- A crosspiece under the sloping face of a wedge-shaped combat robot. It holds the front edge of a removable cover and backs the rear edge of a fixed nose plate.
- Distances run down the slope from where it starts; depths are square to the face.
- Side rails: their inner sides are 254 mm apart.
- Cover: it ends at 101 mm, with four M5 screws at 92 mm, placed 38.1 and 114.3 mm each side of the centre.
- Nose plate: it starts at 101.9 mm and needs support under its edge.
- Room: an equipment deck reaches 82 mm at 13 mm depth. The robot's middle plane, with a matching crosspiece beyond it, is 18 mm deep at 104 mm.
- Load: an opponent of 54 N anywhere on the face.
- Quantity: 2 a year.

One narrow tube can serve both edges if it straddles the gap between them. I use S355 rectangular tube, 19.05 x 12.7 mm with a 0.9 mm wall, sawn to 254 mm and welded between the rails. Centred at 95 mm, it runs from 85.5 to 104.5 mm, so its front 2.6 mm, of which 1.1 mm is flat, lies under the nose plate.

The wall is too thin for threads, so the screws go into M5 rivet nuts. Before setting, these are 12 to 13 mm long, but the far wall starts at 11.8 mm. The 7 mm holes therefore run through both walls and let the nut's tail and the tool's mandrel pass. The near side is countersunk to 8 mm, so the heads sit flush under the cover.

With 54 N at mid-span the bending stress is about 16 MPa. The worst place is over an inner hole, with about 23 MPa.

CAD program (FreeCAD, mm):

```python
"""Front member. Carries the front row of cover screws and the rear edge of a nose plate.

The origin is in the middle of the tube, 95 mm down the slope and 6.35 mm deep; y runs down the slope and z out of the face.
"""

import FreeCAD as App
import Part
from FreeCAD import Vector

WIDTH = 304.8
TUBE = 25.4
WALL = 0.9
TUBE_CORNER = 1.5
FRONT_TUBE_WIDTH, FRONT_TUBE_HEIGHT, FRONT_TUBE_MIDDLE = 19.05, 12.7, 95  # its middle is measured along the slope
SPAN = WIDTH - 2 * TUBE
SCREW_PITCH = 76.2
ROW_XS = [SCREW_PITCH * (k - 1.5) for k in range(4)]
FRONT_ROW = 92  # along the slope
RIVET_HOLE = 7
RIVET_HEAD = 8


def rounded_bar(width, height, corner):
    """A bar along x, centred on the origin, with its long edges rounded."""
    bar = Part.makeBox(SPAN, width, height, Vector(-SPAN / 2, -width / 2, -height / 2))
    long_edges = [e for e in bar.Edges if abs(e.Length - SPAN) < 1e-6]
    return bar.makeFillet(corner, long_edges)


def rivet_hole():
    """The cutter for a countersunk rivet nut hole through one wall of a tube."""
    sink = (RIVET_HEAD - RIVET_HOLE) / 2
    hole = Part.makeCylinder(RIVET_HOLE / 2, 2 * WALL - sink, Vector(0, 0, -2 * WALL))
    head = Part.makeCone(RIVET_HOLE / 2, RIVET_HEAD / 2, sink, Vector(0, 0, -sink))
    return hole.fuse(head).removeSplitter()


member = rounded_bar(FRONT_TUBE_WIDTH, FRONT_TUBE_HEIGHT, TUBE_CORNER)
member = member.cut(rounded_bar(FRONT_TUBE_WIDTH - 2 * WALL, FRONT_TUBE_HEIGHT - 2 * WALL, TUBE_CORNER - WALL))
for x in ROW_XS:
    y = FRONT_ROW - FRONT_TUBE_MIDDLE
    member = member.cut(rivet_hole().translated(Vector(x, y, FRONT_TUBE_HEIGHT / 2)))
    # on through the far wall, to pass the unset rivet nut and its tool's mandrel
    member = member.cut(Part.makeCylinder(RIVET_HOLE / 2, FRONT_TUBE_HEIGHT, Vector(x, y, -FRONT_TUBE_HEIGHT)))

result = member
Part.show(result)
```
